A small brushed motor drives a robot's gear train through this pinion at about 5,000 rpm. The motor's mounting face is the datum. Its 2 mm shaft ends 11 mm out and has a flat, 0.3 mm deep, from 4.6 mm to the tip. The motor stands on a plate that takes up the first 2 mm. The driven gear is PA6, with 50 long teeth of module 0.5 and 20°, 26.15 mm across the tips, and lies at 7.1 to 9.1 mm, 15.3 mm to the side; it is fitted after the pinion. The step is 50 to 10. The motor stalls at 26 mN m. The pinion must not work its way off the shaft in use. Open, greased train; 40,000 pieces yearly.

At this speed, on a PA6 gear, I want acetal: it runs quietly on nylon and moulds accurately.

Ten plain teeth would be badly undercut, so the profile is shifted by 0.4 module. That leaves about 1 mm of wall between root and bore. Even at stall the teeth carry only 26 / 2.5 = 10.4 N over the mating gear's 2 mm, about 30 MPa with a form factor of 0.35.

The bore has a matching flat, which carries the torque, so the fit needs only 0.02 mm of press. A heavier press would strain the thin wall.

To keep the pinion on, its motor end has a flange, 6.5 mm wide and 1.2 mm thick. The driven gear's tips come within 2.2 mm of the shaft's axis, so the 3.25 mm flange radius can't pass them. The pinion is 6.5 mm long, from 4 to 10.5 mm, and its teeth reach well past the gear on both sides.

The part in CadQuery (millimetres):

```python
"""Motor pinion. Z = 0 is its free end, 10.5 mm from the motor's mounting face, and Z points to the motor."""

from math import acos, atan, atan2, cos, degrees, dist, hypot, pi, radians, sin, tan
import cadquery as cq

PINION_PRESS = 0.02
LEAD_IN = 0.3


def polar(start, length, angle):
    return start[0] + length * cos(radians(angle)), start[1] + length * sin(radians(angle))


MODULE, PRESSURE_ANGLE, DEDENDUM, ROOT_R = 0.5, 20, 1.4, 0.18  # deep roots leave room for the nylon gears to swell
MOTOR_TEETH = 10
MOTOR_SHIFT = 0.4
MOTOR_PINION_L = 6.5
PINION_FLANGE_D, PINION_FLANGE_T = 6.5, 1.2  # it can't pass the driven gear
SHAFT_D = 2
SHAFT_FLAT = 0.3


def turned(*points):
    """A round part from its half section."""
    return cq.Workplane("XZ").polyline(points).close().revolve(360, (0, 0), (0, 1))


def seat(diameter, depth):
    """A bore from Z = 0 with a lead-in."""
    r = diameter / 2
    return turned((0, 0), (r + LEAD_IN, 0), (r, LEAD_IN), (r, depth), (0, depth))


def gear_outline(teeth, shift=0.0, thinning=0.0, addendum=1.0):
    """An involute spur gear with round roots and a tooth on +X; each flank is the arc through three points of its involute."""
    alpha = radians(PRESSURE_ANGLE)
    pitch_r = MODULE * teeth / 2
    base_r, tip_r, root_r = pitch_r * cos(alpha), pitch_r + MODULE * (addendum + shift), pitch_r - MODULE * (DEDENDUM - shift)
    thickness = MODULE * (pi / 2 + 2 * shift * tan(alpha)) - thinning
    start_r = max(base_r, root_r + MODULE * (DEDENDUM - 1))

    def half_angle(r):
        roll = acos(min(base_r / r, 1))
        return degrees(thickness / 2 / pitch_r + tan(alpha) - alpha - tan(roll) + roll)

    flank = [(r, half_angle(r)) for r in (start_r, (start_r + tip_r) / 2, tip_r)]
    foot, step = half_angle(start_r), 360 / teeth

    # A root is two short slopes and the arc that they touch
    toe, centre = polar((0, 0), start_r, foot - step / 2), (root_r + ROOT_R, 0)
    touch = polar(centre, ROOT_R, degrees(atan2(toe[1], toe[0] - centre[0]) - acos(ROOT_R / dist(toe, centre))))
    touch_r, touch_angle = hypot(*touch), degrees(atan(-touch[1] / touch[0]))
    outline = cq.Workplane("XY").moveTo(*polar((0, 0), start_r, -foot))
    for k in range(teeth):
        rise = [polar((0, 0), r, k * step - a) for r, a in flank]
        fall = [polar((0, 0), r, k * step + a) for r, a in reversed(flank)]
        root = [polar((0, 0), r, (k + 0.5) * step + a) for r, a in ((touch_r, -touch_angle), (root_r, 0), (touch_r, touch_angle))]
        outline = (
            outline.threePointArc(rise[1], rise[2])
            .lineTo(*fall[0])
            .threePointArc(fall[1], fall[2])
            .lineTo(*root[0])
            .threePointArc(root[1], root[2])
        )
        if k < teeth - 1:
            outline = outline.lineTo(*polar((0, 0), start_r, (k + 1) * step - foot))
    return outline.close()


flange = cq.Workplane("XY", origin=(0, 0, MOTOR_PINION_L)).circle(PINION_FLANGE_D / 2).extrude(-PINION_FLANGE_T)
bore = (
    seat(SHAFT_D - PINION_PRESS, MOTOR_PINION_L)
    .rotate((0, 0, 0), (1, 0, 0), 180)
    .translate((0, 0, MOTOR_PINION_L))
)

# the flat that the shaft drives it by
flat = (
    cq.Workplane("XY")
    .box(2 * SHAFT_FLAT, SHAFT_D, MOTOR_PINION_L - 2 * LEAD_IN, centered=(False, True, False))
    .translate((SHAFT_D / 2 - SHAFT_FLAT, 0, 0))
)

result = (
    gear_outline(MOTOR_TEETH, MOTOR_SHIFT)
    .extrude(MOTOR_PINION_L)
    .union(flange)
    .cut(bore)
    .union(flat)
)
```
